Inside a machine's base, one support carries the air units, 3.6 kg in all. Measure x inward from the left side, y from the front and z from the floor. Two frame tubes have inner faces at x 60 and M5 threads at y 800 and 1,040, z 150 and 700. A service opening at x 0 spans y 700 to 1,020. Facing it are a filter-regulator (y 990, z 300, screws 66 apart) and a dump valve (y 880, z 300, screws 86 apart). The regulator's ports lie 43 mm from its mounting face, and should line up with an inlet at x 105. Its 42 mm bowl must drop 60 mm for cleaning, from z 202. On the inner side go a valve terminal (y 950, z 560, screws 290 apart) and a sensor hub (y 950, z 420, screws 220 apart). A hose and a lead cross over. Two are needed a year.

The inlet fixes the depth: 105 + 43 = 148 mm, so that is where the regulator's mounting face lies. The frame is at 60 mm, and a hat-shaped panel bridges the step in one piece. It is 2 mm DC01, laser-cut, bent four times and powder coated.

It runs from y 770 to 1,125, which holds the terminal's 290 mm screw spacing with room for its foot. The flanges have 6.5 mm holes for M5, 0.75 mm of play each way for the welded frame's error.

Units sit on both faces. Self-clinching M5 nuts, each on the side away from its unit, let every screw be driven from one side.

The lower ledge, at z 186, would stop the filter bowl within 15 mm. A window of 60 x 140 mm lets it drop the full 60. A 25 mm hole at y 800, z 420 takes a grommet for hose and lead.

CAD program (FreeCAD, mm):

```python
"""Air panel. The places below are measured as in the brief; only the solid's own y starts at the panel's front edge, 770 behind the machine's front."""

import FreeCAD as App
import Part
from FreeCAD import Vector

RIGHT = Vector(1, 0, 0)
LEFT = Vector(-1, 0, 0)
SKIN_HOLE = 6.5  # for M5 in what is screwed to the weldment: it leaves 0.75 each way
CLINCH_HOLE = {4: 5.4, 5: 6.4}  # for self-clinching nuts
TUBE = 60
HALF = TUBE / 2
FRAME_LOW, FRAME_TOP = 120, 730
LOW_RAIL, TOP_RAIL = FRAME_LOW + HALF, FRAME_TOP - HALF  # centre lines
CABLE_WAY = 25
SHEET = 2
BEND_R = 2
AIR_Y, AIR_X, AIR_SCREWS_Y, AIR_WAY = (770, 1125), 150, (800, 1040), (800, 420)
REGULATOR_YZ = (990, 300)
BOWL_WAY_X, BOWL_WAY_Y = (75, 135), (955, 1095)  # the filter's bowl drops 60 through the ledge, and comes up behind the regulator
DUMP_YZ = (880, 300)
VALVES_YZ = (950, 560)
HUB_YZ = (950, 420)


def clinched(at, along, m):
    """A sheet's hole for a self-clinching nut, from the side of the screw's head."""
    return Part.makeCylinder(CLINCH_HOLE[m] / 2, SHEET, at, along)


def slab(corners, along):
    """Extrudes a right-angled outline, given as its corners and their radii."""
    bends = []
    for i, (p, r) in enumerate(corners):
        a = (corners[i - 1][0] - p).normalize()
        b = (corners[(i + 1) % len(corners)][0] - p).normalize()
        middle = p + (a + b) * r - (a + b).normalize() * r
        bends.append((p + a * r, middle, p + b * r, r))
    edges = []
    for i, (start, middle, end, r) in enumerate(bends):
        edges.append(Part.LineSegment(bends[i - 1][2], start).toShape())
        if r:
            edges.append(Part.Arc(start, middle, end).toShape())
    return Part.Face(Part.Wire(edges)).extrude(along)


def oblong(u, v):
    return [(u[0], v[0]), (u[1], v[0]), (u[1], v[1]), (u[0], v[1])]


def about(size, middle=0):
    return middle - size / 2, middle + size / 2


def length(span):
    return span[1] - span[0]


def cut_holes(x, points, d, thick=SHEET):
    """Round holes that are cut with a sheet's outline."""
    return [Part.makeCylinder(d / 2, thick, Vector(x, y, z), RIGHT) for y, z in points]


def hat(low, high, start, face, long, knee):
    """A mounting plate that stands off two flanges at the heights low and high."""
    back, front = start + SHEET, face - SHEET
    bottom, top = about(SHEET, low + knee), about(SHEET, high - knee)
    outer = BEND_R + SHEET
    section = [
        (back, low - 18, 0),
        (back, bottom[0], BEND_R),
        (face, bottom[0], outer),
        (face, top[1], outer),
        (back, top[1], BEND_R),
        (back, high + 18, 0),
        (start, high + 18, 0),
        (start, top[0], outer),
        (front, top[0], BEND_R),
        (front, bottom[1], BEND_R),
        (start, bottom[1], outer),
        (start, low - 18, 0),
    ]
    return slab([(Vector(x, 0, z), r) for x, z, r in section], Vector(0, long, 0))


AIR_YZ = [(y, z) for y in AIR_SCREWS_Y for z in (LOW_RAIL, TOP_RAIL)]
UNIT_SCREWS = {"regulator": (REGULATOR_YZ, 66), "dump": (DUMP_YZ, 86), "valves": (VALVES_YZ, 290), "hub": (HUB_YZ, 220)}  # middle, and distance between the two screws
UNIT_POINTS = {name: [(y, middle[1]) for y in about(apart, middle[0])] for name, (middle, apart) in UNIT_SCREWS.items()}
OUTER_UNITS = ("regulator", "dump")  # behind the service door; the others face inward
AIR_PANEL_HOLES = [
    clinched(Vector(AIR_X - SHEET * (name in OUTER_UNITS), y - AIR_Y[0], z), RIGHT if name in OUTER_UNITS else LEFT, 5)
    for name, points in UNIT_POINTS.items()
    for y, z in points
]

panel = hat(LOW_RAIL, TOP_RAIL, TUBE, AIR_X, length(AIR_Y), 36)
cuts = cut_holes(TUBE, [(y - AIR_Y[0], z) for y, z in AIR_YZ], SKIN_HOLE)
cuts += cut_holes(AIR_X - SHEET, [(AIR_WAY[0] - AIR_Y[0], AIR_WAY[1])], CABLE_WAY)
bowl_way = oblong(BOWL_WAY_X, [y - AIR_Y[0] for y in BOWL_WAY_Y])
cuts.append(slab([(Vector(x, y, LOW_RAIL), 10) for x, y in bowl_way], Vector(0, 0, TUBE)))
cuts += AIR_PANEL_HOLES

result = panel.cut(cuts)
Part.show(result)
```
